This part turns a wafer by ±10° on top of an x-y table and carries the device that stretches the wafer's tape. Datum: the table plate's top, on the turning axis.

Below the datum sits a slim bearing, bore 254, 12.7 mm high, its top flush. Its inner ring reaches out to 266.7 mm and its outer ring begins at 266.8. Both are bonded in. An HTD 5M belt, 9 mm wide, runs at z = 3.5 to 12.5 from a 14-tooth pulley. That motor gives 0.42 N m at rest, of which 0.25 N m may be counted on in motion, and the wafer needs 3 N m.

At z = 24 these stand on the part: a ring of 230 bore and 270 outside, with three M4 screws on a 256 circle; four pressed 8 mm posts on a 318 circle, at 45° to the x axis, true within 0.04; and two jacks at x = ±154, each with M3 screws at y = ±22.5. The tape presses the ring down with 550 N, and the jacks pull up by as much. A fixed ejector needs the 230 bore free. 300 a year.

The torque asks for a ratio of at least 3 / 0.25 = 12. I cut 183 teeth straight into the part, which gives 183 / 14 = 13.1 and saves a separate pulley. The teeth are 290 mm across and 12 mm wide, from z = 2 to 14, so the 9 mm belt has room at both edges.

The body is turned from 6061 in one piece, then milled for teeth and holes. A spigot of 253.96 mm slips into the bearing and leaves a gap for the adhesive. The shoulder above it is 263 mm across, so it bears on the inner ring and never touches the outer one.

Over the teeth a flange 10 mm thick spreads to 350 mm. It reaches past the posts' circle and under the jacks, and the tape's load closes within it. The post holes are 7.98 mm for a press fit and go right through. They are bored in one set-up, which is what holds 0.04. The 230 mm bore is clear from top to bottom.

CAD program (build123d, mm):

```python
"""Rotor. The brief's datum, the table plate's top, lies at z = 92 (TABLE_TOP) here."""

import math
from typing import NamedTuple
from build123d import *

RIGHT, REAR, UP = (1, 0, 0), (0, 1, 0), (0, 0, 1)
DOWN = (0, 0, -1)
ORIGIN, HERE, BOTH = (0, 0, 0), Location(), (-1, 1)
CAP = "ISO4762"
PITCH = {2: 0.4, 3: 0.5, 4: 0.7, 5: 0.8, 6: 1, 8: 1.25, 10: 1.5, 12: 1.75}


def facing(point, way, x=None):
    """The place at point whose z axis runs along way."""
    return Location(Plane(point, z_dir=way, x_dir=x))


def grid(xs, ys, zs):
    xs, ys, zs = ([v] if isinstance(v, (int, float)) else v for v in (xs, ys, zs))
    return [(x, y, z) for x in xs for y in ys for z in zs]


def pair(apart, middle=0):
    return (middle - apart / 2, middle + apart / 2)


def polar(radius, angle, about=(0, 0)):
    return (about[0] + radius * math.cos(math.radians(angle)), about[1] + radius * math.sin(math.radians(angle)))


def circle(d, angles, z):
    return [(*polar(d / 2, angle), z) for angle in angles]


class Screws(NamedTuple):
    """One screwed joint. The heads bear at seats, sink under the face; grip is the thickness that they clamp. On moving bodies they are set in thread locker."""

    size: int
    length: float
    grip: float
    seats: tuple
    sink: float
    head: str

    def at(self, *places):
        return self._replace(seats=tuple(place * seat for place in places for seat in self.seats))


def screws(size, length, grip, way, points, sink=0, head=CAP):
    return Screws(size, length, grip, tuple(facing(point, way) * Pos(0, 0, -sink) for point in points), sink, head)


class Guide(NamedTuple):
    """Catalogue sizes of a profile rail and its carriage."""

    width: float
    high: float
    pitch: float
    screw: int
    sink: float
    top: float
    gap: float
    block_w: float
    block_l: float
    steel_l: float
    holes: float
    deep: float


RAIL_15 = Guide(width=15, high=15, pitch=60, screw=4, sink=5.3, top=28, gap=4.3, block_w=34, block_l=61.4, steel_l=39.4, holes=26, deep=5)
NEMA = {8: (20, 28, 16, 15, 4), 14: (35, 34, 26, 22, 8), 17: (42, 40, 31, 22, 5)}  # side, length, hole pitch, pilot, shaft
BOND_PLAY = 0.04
SEAT_GRIP = 0.02
TABLE_T = 18
TABLE_TIER = RAIL_15.top + TABLE_T
TURN_BEARING = (254, 279.4, 12.7)  # both thin rings slip onto their seats and are bonded, so that it keeps the preload that it was made with
TABLE_TOP = 2 * TABLE_TIER
RING_BORE = 230
ROTOR_PULLEY = 290
ROTOR_D = 350
ROTOR_TOP = TABLE_TOP + 24
ROTOR_TEETH, ROTOR_BELT_Z = 183, (TABLE_TOP + 2, TABLE_TOP + 14)
GAP_DEEP, GAP_R, TIP_R, FLANK = 2.2, 1.6, 0.5, 6  # HTD 5M: a gap's depth, the radii of its root and of the teeth's tips, the flanks' angle
RING_SCREWS = screws(4, 12, 6, UP, circle(256, range(30, 360, 120), ROTOR_TOP + 6))
HALF_TURNS = [HERE, Rot(0, 0, 180)]
GUIDE_POSTS = circle(318, range(45, 360, 90), ROTOR_TOP)
JACK_AT = Pos(154, 0, ROTOR_TOP)
JACK_SIDE = NEMA[14][0]
JACK_SCREWS = screws(3, 10, 4, UP, grid(0, pair(JACK_SIDE + 10), 4))


def span(size):
    return pair(size) if isinstance(size, (int, float)) else tuple(sorted(size))


def boss(d, length, *points, way=UP, mode=Mode.ADD):
    add([Solid.make_cylinder(d / 2, length, Plane(point, z_dir=way)) for point in points or [ORIGIN]], mode=mode)


def bore(d, depth, *points, way=UP):
    boss(d, depth, *points, way=way, mode=Mode.SUBTRACT)


def outline(points):
    """A sketch through (u, v) or (u, v, corner radius)."""
    with BuildSketch() as sketch:
        with BuildLine():
            Polyline(*(point[:2] for point in points), close=True)
        make_face()
        for u, v, r in (point for point in points if len(point) == 3):
            fillet(sketch.vertices().sort_by_distance((u, v, 0))[0], r)
    return sketch.sketch


def prism(sketch, x=None, y=None, z=None, mode=Mode.ADD):
    """A sketch extruded along the axis that is given; it is drawn in the other two, in their order."""
    lo, hi = span(x or y or z)
    plane, way = (Plane.YZ.offset(lo), RIGHT) if x else (Plane.XZ.offset(-lo), REAR) if y else (Plane.XY.offset(lo), UP)
    extrude(plane * sketch, amount=hi - lo, dir=way, mode=mode)


def turned(points, at=HERE, mode=Mode.ADD):
    """A profile of (diameter, z) or (diameter, z, corner radius), revolved about the z axis of at."""
    profile = at * (Plane.XZ * outline([(d / 2, *rest) for d, *rest in points]))
    revolve(profile, Axis(at.position, Plane(at).z_dir), mode=mode)


def tap(*joints, at=HERE, deep=None):
    """Tapped holes for these screws, two pitches past their tips unless deep is given."""
    tools = []
    for s in joints:
        depth = deep or math.ceil(s.length - s.grip + 2 * PITCH[s.size])
        tools += [Solid.make_cylinder(s.size / 2, depth, Plane(at.inverse() * seat).offset(-s.grip - depth)) for seat in s.seats]
    add(tools, mode=Mode.SUBTRACT)


def tooth_flank():
    """Half of the gap on the x axis: its floor, where the root radius ends, where the tip radius begins, and where that meets the rim."""
    rim = ROTOR_PULLEY / 2
    centre, along, across = Vector(rim - GAP_DEEP + GAP_R, 0), Vector(polar(1, FLANK)), Vector(polar(1, FLANK + 90))
    foot = centre + across * (GAP_R + TIP_R)
    tip = foot + along * (math.sqrt((rim - TIP_R) ** 2 - foot.dot(across) ** 2) - foot.dot(along))
    return [(p.X, p.Y) for p in (Vector(rim - GAP_DEEP, 0), centre + across * GAP_R, tip - across * TIP_R, tip.normalized() * rim)]


def rotor_teeth():
    pitch, (floor, *left) = 360 / ROTOR_TEETH, tooth_flank()
    right = [(x, -y) for x, y in left]
    with BuildLine() as tooth:
        ThreePointArc(right[0], floor, left[0])
        for side, (root, flank, rim) in zip(BOTH, (right, left)):
            Line(root, flank)
            RadiusArc(flank, rim, -side * TIP_R)
        RadiusArc(left[2], Vector(right[2]).rotate(Axis.Z, pitch), -ROTOR_PULLEY / 2)
    return Face(Wire([edge.rotate(Axis.Z, k * pitch) for k in range(ROTOR_TEETH) for edge in tooth.edges()]))


inner, wide, (foot, rim) = TURN_BEARING[0] - BOND_PLAY, TURN_BEARING[2], ROTOR_BELT_Z
teeth = rotor_teeth()
with BuildPart() as rotor:
    turned([
        (RING_BORE, TABLE_TOP - wide), (inner - 1, TABLE_TOP - wide), (inner, TABLE_TOP - wide + 1.5), (inner, TABLE_TOP), (inner + 9, TABLE_TOP),
        (inner + 9, rim), (ROTOR_D, rim), (ROTOR_D, ROTOR_TOP), (RING_BORE, ROTOR_TOP),
    ])
    prism(teeth, z=(foot, rim))
    bore(RING_BORE, ROTOR_TOP)
    bore(8 - SEAT_GRIP, 10, *GUIDE_POSTS, way=DOWN)
    tap(RING_SCREWS, JACK_SCREWS.at(JACK_AT).at(*HALF_TURNS))

result = rotor.part
```
